- Pulls a drum's two hoops together to tune it; six a drum, 9,000 a year.
- Datum: the bearing face of the front post. The rear post's bearing face is 356 mm behind it when slack, and 341 mm at full tightening.
- Both posts have a 6.6 mm square eye, 11 mm deep. A step in the front post stands 7 mm from the rod's axis.
- The front hoop's edge is 4.5 mm forward of the datum. The rod must stay behind it, because the drum is set down on that edge.
- At the rear are a 1.6 mm washer and a long M6 nut, 18 mm high. At least 5 mm of thread must be engaged when slack.
- Pull 1 kN; the nut's torque is 1.2 N m. One spanner only, so the rod mustn't turn.
- Rain, sweat, and in view.

One spanner means that the front post has to hold the rod. A square neck under the head does it: 6.2 mm across flats, 5 mm long, its corners rounded to 8.4 mm so that they stay clear of the corners of the 6.6 mm eye.

The domed head is 13 mm across, inside the post's step, and 3.5 mm high, so it stays 1 mm behind the hoop's edge. Head and neck are struck in one die from C10C steel, which suits 9,000 a year.

The shank is 6 mm and 364 mm long. That puts 6.4 mm of the rod in the slack nut, 5.8 mm of it full thread behind the tip's chamfer. At full tightening the nut has run 21.4 mm up the rod, so 30 mm of thread leaves some over. At 1 kN the thread carries 50 MPa.

The thread is rolled and the rod is nickel-chromed. The thread gets only a thin coat of nickel, so that the nut still turns freely.

CAD program (FreeCAD, mm):

```python
"""Tension rod."""

import math

import FreeCAD as App
import Part
from FreeCAD import Vector

ROD_D, ROD_L, ROD_HEAD_D, ROD_HEAD_H, ROD_HEAD_RIM = 6, 364, 13, 3.5, 1
NECK_AF, NECK_D, NECK_L = 6.2, 8.4, 5  # square neck, as on a coach bolt: the rod can't turn with its nut
TIP_CHAMFER = 0.6


def dome_head(d, h, rim):
    """Half section of a round head that stands on z = 0."""
    rise = h - rim
    radius = ((d / 2) ** 2 + rise**2) / (2 * rise)
    angle = math.asin(d / 2 / radius) / 2  # halfway along the dome
    middle = Vector(radius * math.sin(angle), 0, h - radius * (1 - math.cos(angle)))
    base, corner, edge, top = Vector(0, 0, 0), Vector(d / 2, 0, 0), Vector(d / 2, 0, rim), Vector(0, 0, h)
    return Part.Face(
        Part.Wire(
            [
                Part.LineSegment(base, corner).toShape(),
                Part.LineSegment(corner, edge).toShape(),
                Part.Arc(edge, middle, top).toShape(),
                Part.LineSegment(top, base).toShape(),
            ]
        )
    )


head = dome_head(ROD_HEAD_D, ROD_HEAD_H, ROD_HEAD_RIM).revolve(Vector(0, 0, 0), Vector(0, 0, 1), 360)

neck = Part.makeBox(
    NECK_AF, NECK_AF, NECK_L, Vector(-NECK_AF / 2, -NECK_AF / 2, -NECK_L)
).common(Part.makeCylinder(NECK_D / 2, NECK_L, Vector(0, 0, -NECK_L)))

rod = Part.makeCylinder(ROD_D / 2, ROD_L, Vector(0, 0, -ROD_L))
tip = min(rod.Edges, key=lambda e: e.CenterOfMass.z)
rod = rod.makeChamfer(TIP_CHAMFER, [tip])
rod = rod.multiFuse([head, neck]).removeSplitter()

result = rod
Part.show(result)
```
